Behind the rubber seal of a motor's cable outlet, this part takes the forces on two leads so that their loose cores stay slack. Datum: the seal's inner face.
- Leads: jackets Ø6 and Ø4.2, at −3 and +3.7 mm from the middle of the outlet.
- Outlet pocket: 14.8 × 8.0 mm at the datum, widening by 0.8° a side toward the motor. It is closed all round for 1.5 mm; further in it opens on one long side.
- The cores leave the jackets toward the motor and turn off through that open side.
- The motor's flat side lies 15.25 mm from the datum.
- Each lead may be pulled or pushed with 50 N, or twisted.
- The outlet is slid over the part last, and there is no access afterwards.
- Yearly need: 20,000.

With no access after closing, the part has to be trapped by its neighbours alone. PA6 is moulded onto both jackets in one shot, as a block 5 mm thick. The smaller lead gives π × 3.7 × 5 = 58 mm² of grip, so 50 N puts 0.9 MPa on it. The bores are half a millimetre under the jackets.

The block follows the pocket's taper with 0.1 mm of play a side. Being oblong, it can't turn, and a pull presses it onto the seal and the outlet behind it.

For a push, two legs run back to the motor's side. They make the part 15.2 mm long, which leaves about 0.05 mm of play. Each leg is 1.4 × 5.6 mm at its root and about 6.4 mm² at its tip. Both leads pushed at once give 100 N, or 8 MPa. The legs stand at the far ends, so the cores can turn off between them. The mould parts in the plane of both leads' axes, so that it can close on the jackets. The faces that run along its opening are drawn without draft; before the mould is cut they need 0.5°, which takes at most 0.03 mm off a side.

The part in build123d (millimetres):

```python
"""Lead anchor. Moulded onto both jackets; its face lies at z = 0, on the seal, and the motor lies toward -z. The outlet takes a pull or a twist, and two legs on the motor's side take a push."""

import math
from build123d import *

POWER_LEAD_D = 6
BRAKE_LEAD_D = 4.2
GRIP = 0.5  # the bores are so much narrower than their leads
OUTLET_T = 3.6
HOOD_L = 10.5
NOSE_L = 15
GASKET_SET = 1.1
OUTLET_WALL, POCKET_W, POCKET_R, OUTLET_DRAFT = 1.6, 15.2, 1.2, 0.8
BUSH_POCKET_H = 8.4
OUTLET_BUSH_T = 3
HOOD_DEPTH, POCKET_L = (OUTLET_T + length - OUTLET_WALL for length in (HOOD_L, NOSE_L))
ANCHOR_T, ANCHOR_LEG, ANCHOR_PLAY = 5, (1.4, 5.6), 0.1
POWER_Y, BRAKE_Y = -3, 3.7
OUTLET_LEADS = [(POWER_Y, POWER_LEAD_D), (BRAKE_Y, BRAKE_LEAD_D)]
CUT = Mode.SUBTRACT


def tan(degrees):
    return math.tan(math.radians(degrees))


def level(z):
    return Plane.XY.offset(z)


def bush_pocket_outline(depth, play=0.0):
    """The outlet's pocket at that depth from its mouth, less the play on each side."""
    inset = depth * tan(OUTLET_DRAFT) + play
    with BuildSketch(mode=Mode.PRIVATE) as sketch:
        RectangleRounded(POCKET_W - 2 * inset, BUSH_POCKET_H - 2 * inset, POCKET_R - inset)
    return sketch.sketch


def lead_holes():
    with BuildSketch(mode=Mode.PRIVATE) as sketch:
        for y, d in OUTLET_LEADS:
            with Locations((y, 0)):
                Circle((d - GRIP) / 2)
    return sketch.sketch


depth = POCKET_L - OUTLET_BUSH_T
outline = bush_pocket_outline(depth, ANCHOR_PLAY)
with BuildPart() as part:
    extrude(level(-ANCHOR_T) * bush_pocket_outline(depth - ANCHOR_T, ANCHOR_PLAY), ANCHOR_T, taper=OUTLET_DRAFT)
    with BuildSketch(level(-ANCHOR_T)), GridLocations(outline.bounding_box().size.X - ANCHOR_LEG[0], 1, 2, 1):
        Rectangle(*ANCHOR_LEG)
    extrude(amount=ANCHOR_T - depth - GASKET_SET - ANCHOR_PLAY, taper=0.6)
    extrude(lead_holes(), -ANCHOR_T, mode=CUT)

result = part.part
```
